Three of these hold the fixed ring of a position sensor inside a motor. The ring is turned by hand to set its zero, then locked. Datum: shaft axis, in mm.

- Sensor: 48 g; rim radius 18.5, 3 thick; behind the rim its body has radius 16.75.
- One M2.5 screw for each clamp, at radius 21.5, driven from behind.
- The housing offers a flat pad round the screw, 0.15 lower than the rim's rear face. Its outer wall follows an arc of radius 4 centred at radius 21.7.
- 50 N on the rim at each clamp is enough.
- The sensor must lift out past the clamps with their screws only slackened.
- Dry and warm, with copper leads close by: no sharp edges.
- 6,000 a year.

Slackening without removal suggests a cam: a disc with one side cut off. The disc is 8 mm across, with a flat 2.9 mm from the screw.

With the round side inward it reaches radius 21.5 − 4 = 17.5. It laps the rim by 1 mm and stays 0.75 clear of the sensor's body. Turned half round, the flat stands at 18.6 and the rim passes. The round side then points outward and reaches 25.5, inside the wall at 25.7.

The flat edge is also the heel. It rests on the pad while the round side presses on the rim, which stands 0.15 mm higher, so the screw's pull always reaches the sensor.

S355 sheet 2 mm thick is pierced and blanked, tumbled to take off the edges, and zinc plated. At 50 N the bending beside the 2.7 mm hole is 50 × 3 / 3.5 mm³ = 43 MPa.

CAD program (build123d, mm):

```python
"""Resolver clamp.

The origin is on the screw's axis, 21.5 from the shaft's, in the face that meets the rim. Z points to the rear; X points away from the shaft while the clamp holds.
"""

from build123d import *

CLAMP_D, CLAMP_FLAT, CLAMP_T, CLAMP_HOLE, CLAMP_EDGE = 8, 2.9, 2, 2.7, 1

with BuildPart() as clamp:
    with BuildSketch() as cam:
        Circle(CLAMP_D / 2)
        with Locations((CLAMP_FLAT, 0)):
            Rectangle(CLAMP_D, CLAMP_D, align=(Align.MIN, Align.CENTER), mode=Mode.SUBTRACT)
        fillet(cam.vertices().group_by(Axis.X)[-1], CLAMP_EDGE)
        Circle(CLAMP_HOLE / 2, mode=Mode.SUBTRACT)
    extrude(amount=CLAMP_T)

result = clamp.part
```
